One robot a year gets a small screen for a face, and this part holds the screen to its head. The head is a bare servo case, which must not be drilled.

Origin: the middle of the screen's four fixing holes, seen from the front. The front of the case is a flat face 20 mm wide, centred on the origin sideways, and its top is 10.5 mm above the origin. The screen module is 27.3 x 27.8 mm, with holes for M2 at 23.5 mm across and 23.8 mm up. It stands 8 mm off your part on nylon posts, whose M2 studs are 5 mm long. Its cable plug, 10.2 mm wide and 2.5 mm thick, points back over the top of the head, centred 12.2 mm above the origin.

The screen weighs about 4 g and turns with the head. It should come off with a small screwdriver.

With no screws allowed in the case, a hook-and-loop strap round the head has to hold the carrier. A 12 mm strap fits, so both sides are cut in over a height of 12.5 mm, down to the case's own width of 20 mm. The strap lies in this waist and cannot slip up or down.

That leaves four tabs on a 30 x 30 mm outline, one for each post. Their holes are tapped M2, so no nuts are needed behind. The studs are longer than the 2 mm sheet, but at 11.75 mm from the middle they pass 0.75 mm clear of the case's sides.

A notch in the top edge, 13 mm wide and 4.5 mm deep, lets the plug through with 1.4 mm to spare on each side.

The part is laser cut from clear acrylic, then tapped. Outer corners are rounded to 1.5 mm.

The model, in build123d:

```python
"""Screen carrier."""

from build123d import *

SERVO_W = 20
CLEAR_T = 2
SCREEN_HOLES = (23.5, 23.8)
CARRIER_W, CARRIER_H, CARRIER_R = 30, 30, 1.5
CARRIER_NOTCH = (13, 4.5)  # for the screen's plug
TIE_W = 12


def circles(holes):
    with BuildSketch() as sketch:
        for x, y, d in holes:
            with Locations((x, y)):
                Circle(d / 2)
    return sketch.sketch


SCREEN_SCREWS = [(u * SCREEN_HOLES[0] / 2, v * SCREEN_HOLES[1] / 2) for u in (-1, 1) for v in (-1, 1)]


def screen_carrier_outline():
    """Four tabs for the screen's screws; the head strap lies in the waist between them."""
    with BuildSketch() as outline:
        Rectangle(CARRIER_W, CARRIER_H)
        with Locations((-CARRIER_W / 2, -1), (CARRIER_W / 2, -1)):
            Rectangle(CARRIER_W - SERVO_W, TIE_W + 0.5, mode=Mode.SUBTRACT)
        with Locations((0, CARRIER_H / 2)):
            Rectangle(CARRIER_NOTCH[0], 2 * CARRIER_NOTCH[1], mode=Mode.SUBTRACT)
        fillet(outline.vertices().filter_by(lambda v: abs(v.X) > CARRIER_W / 2 - 0.1 or v.Y > CARRIER_H / 2 - 0.1), CARRIER_R)
    return outline.sketch


with BuildPart() as carrier:
    with BuildSketch():
        add(screen_carrier_outline())
        add(circles([(x, y, 2) for x, y in SCREEN_SCREWS]), mode=Mode.SUBTRACT)  # tapped M2
    extrude(amount=CLEAR_T)

result = carrier.part
```
